When a CO2 dryer lets its pressure down, gas leaves the bleed valve at 0.25 g/s, at times with spurts of liquid that turn partly to dry ice, and this tube leads it down to a heated condenser that is relieved at 1 bar. It joins two twin-ferrule sockets for 6 mm tube, each 15 mm deep: the upper opens downward and its floor is the datum, and the lower opens upward with its floor 11 mm to the right, 70 mm to the front and 105 mm below. Another 6 mm tube slants past on the right, its centre 17 mm from the upper socket's axis and 12 mm from the lower one's, and forty a year are needed.

The condenser is relieved at 1 bar, but a plug of dry ice would cut the tube off from that relief, and the pressure behind it could rise to the 107 bar at which the chamber's relief valve opens. In a 6 mm tube with a 1 mm wall that gives 10.7 x 6 / (2 x 1) = 32 MPa, against a yield of 170 MPa for annealed 316L, so the tube holds. What matters most is that cold gas, ice and alcohol keep moving toward the condenser, so the tube drops, crosses over and drops again, and nowhere climbs.

The crossing lies 38 mm below the datum. That is 15 mm in the socket, 8 mm of straight tube and the 15 mm bend, so the ferrules sit on straight tube. It runs directly from one socket's axis to the other's and stays about 6 mm clear of the slanting neighbour.

With a 1 mm wall the bore is 4 mm. At about 1.8 g/l the gas fills 0.25 / 1.8 = 0.14 l/s and flows at only 11 m/s through 12.6 mm².

I bend it from annealed 316L, which stays tough at dry ice temperature and resists alcohol. Bending replaces elbows, whose sharp corners would catch ice. Two bends on a 15 mm radius are simple to repeat 40 times a year.

CAD program (FreeCAD, mm):

```python
"""Bleed exhaust tube."""

import math
import FreeCAD as App
import Part
from FreeCAD import Vector

DECK_Z = 927
DECK_Y = -190
DECK_T = 5
METERING_X = 158
METERING_OUTLET_Z = -27
METERING_BODY = 30
BIG_TUBE_D = 6  # 6 mm tube
TUBE_WALL, TUBE_BEND = 1, 15
SOCKET_FLOOR = 10
ELBOW_REACH = 18
INLINE_L = 36
CONDENSER_H = 182
CONDENSER_Z = 570
CONDENSER_TOP_H = 12
COUPLING_PROUD = 6
CONDENSER_X, CONDENSER_Y = 118, -274
CONDENSER_INLET = (-18, 14)
LEVEL = 847

METERED = Vector(
    METERING_X - METERING_BODY / 2 - INLINE_L - ELBOW_REACH,
    DECK_Y,
    DECK_Z - DECK_T + METERING_OUTLET_Z - SOCKET_FLOOR,
)
TRAP = Vector(
    CONDENSER_X + CONDENSER_INLET[0],
    CONDENSER_Y + CONDENSER_INLET[1],
    CONDENSER_Z + CONDENSER_H + CONDENSER_TOP_H + COUPLING_PROUD + SOCKET_FLOOR,
)


def tube_run(start, end, z):
    """Corners of a tube that leaves both sockets upright and runs at height z."""
    return [start, Vector(start.x, start.y, z), Vector(end.x, end.y, z), end]


def pipe(corners, d, inside, radius):
    """A bent tube or hose, its origin at the first corner."""
    corners = [corner - corners[0] for corner in corners]
    edges = []
    start = corners[0]
    for before, corner, after in zip(corners, corners[1:], corners[2:]):
        back = (before - corner).normalize()
        ahead = (after - corner).normalize()
        half = back.getAngle(ahead) / 2
        trim = radius / math.tan(half)
        bend_start = corner + back * trim
        bend_middle = corner + (back + ahead).normalize() * (radius / math.sin(half) - radius)
        bend_end = corner + ahead * trim
        edges.append(Part.makeLine(start, bend_start))
        edges.append(Part.Arc(bend_start, bend_middle, bend_end).toShape())
        start = bend_end
    edges.append(Part.makeLine(start, corners[-1]))
    path = Part.Wire(edges)

    outer, bore = [
        path.makePipeShell([Part.Wire(Part.makeCircle(size / 2, corners[0], corners[1]))], True, False)
        for size in (d, inside)
    ]
    return outer.cut(bore)


d = BIG_TUBE_D

result = pipe(tube_run(METERED, TRAP, LEVEL), d, d - 2 * TUBE_WALL, TUBE_BEND)
Part.show(result)
```
